The head of a glass lifter turns by hand to either side about an upright pin. That pin is wanted here, 200 a year.

- Datum: middle of the pin.
- It stands still in two plates, 15 thick, with inner faces at ±44.5 and 40.3 mm cut holes. Each hole has a notch, 4.3 wide, for a key.
- Between them turns a hub with two dry bushes, 40 x 44 x 40 long, centred at ±22.6.
- An end cap, 56 mm across, lies on each outer face and is held by an M12 screw into the pin.
- Load: a 600 kg pane in front puts 1.95 kN m on the pin as a sideways couple between the plates.
- The pin must not creep round in its plates, and rust must not reach the bushes.

The couple acts between the plates' centres, 104 mm apart, so each end takes 18.7 kN. From there to the bush's centre is 29.4 mm, which bends the pin by 550 N m. At 40 mm diameter that is 88 MPa. The bushes need more than strength, though: they want a hard, smooth, rust-free surface. So the pin is 42CrMo4, quenched and tempered, hard-chromed and then ground to 39.95 over the chrome.

It is 119 mm long, flush with the plates' outer faces, so the caps hold it endwise. M12 threads, 26 deep, enter both ends.

A 4 mm cross hole, 6 deep and 6 from one end, takes a spring pin as the key. It sits inside the plate, away from the bushes and the highest bending, and leaves more than 6 mm of steel to the M12 thread. Chamfers of 1 mm help it through the bushes.

The part in CadQuery (millimetres):

```python
"""Swivel pin."""

import cadquery as cq

PITCH = {3: 0.5, 4: 0.7, 5: 0.8, 6: 1, 8: 1.25, 10: 1.5, 12: 1.75, 16: 2, 20: 2.5, 24: 3}  # ISO coarse threads
PIN_UNDER = 0.05
KEY = (4, 10)
KEY_DEPTH = 6
MAIN_PIN = 40
LARGE_CAP = (56, 8, 12)  # diameter, thickness, screw
KNUCKLE_T = 15
KNUCKLE_GAP = 44.5


def tapped(d, depth):
    """A blind tapped hole under z = 0, with its deeper core hole and the drill's point."""
    core, floor = (d - PITCH[d]) / 2, -depth - 3 * PITCH[d]
    return (
        cq.Workplane("XZ")
        .polyline([(0, 0), (d / 2, 0), (d / 2, -depth), (core, -depth), (core, floor), (0, floor - 0.6 * core)])
        .close()
        .revolve(360, (0, 0), (0, 1))
    )


def tapped_bar(length, d, screw, depth, under=PIN_UNDER):
    """A pin, tapped at both ends; origin in its middle."""
    hole = tapped(screw, depth).translate((0, 0, length / 2))
    return (
        cq.Workplane("XY")
        .circle((d - under) / 2)
        .extrude(length / 2, both=True)
        .faces("|Z")
        .edges()
        .chamfer(1)
        .cut(hole)
        .cut(hole.mirror("XY"))
    )


def key_hole(x, z):
    """A key hole along +x from its floor at x, with the drill's point."""
    return (
        cq.Workplane("XY", origin=(x, 0, z))
        .polyline([(-0.3 * KEY[0], 0), (0, KEY[0] / 2), (KEY[1], KEY[0] / 2), (KEY[1], 0)])
        .close()
        .revolve(360, (0, 0), (1, 0))
    )


length = 2 * (KNUCKLE_GAP + KNUCKLE_T)
screw = LARGE_CAP[2]

result = tapped_bar(length, MAIN_PIN, screw, 2 * screw + 2).cut(key_hole(MAIN_PIN / 2 - KEY_DEPTH, length / 2 - 6))
```
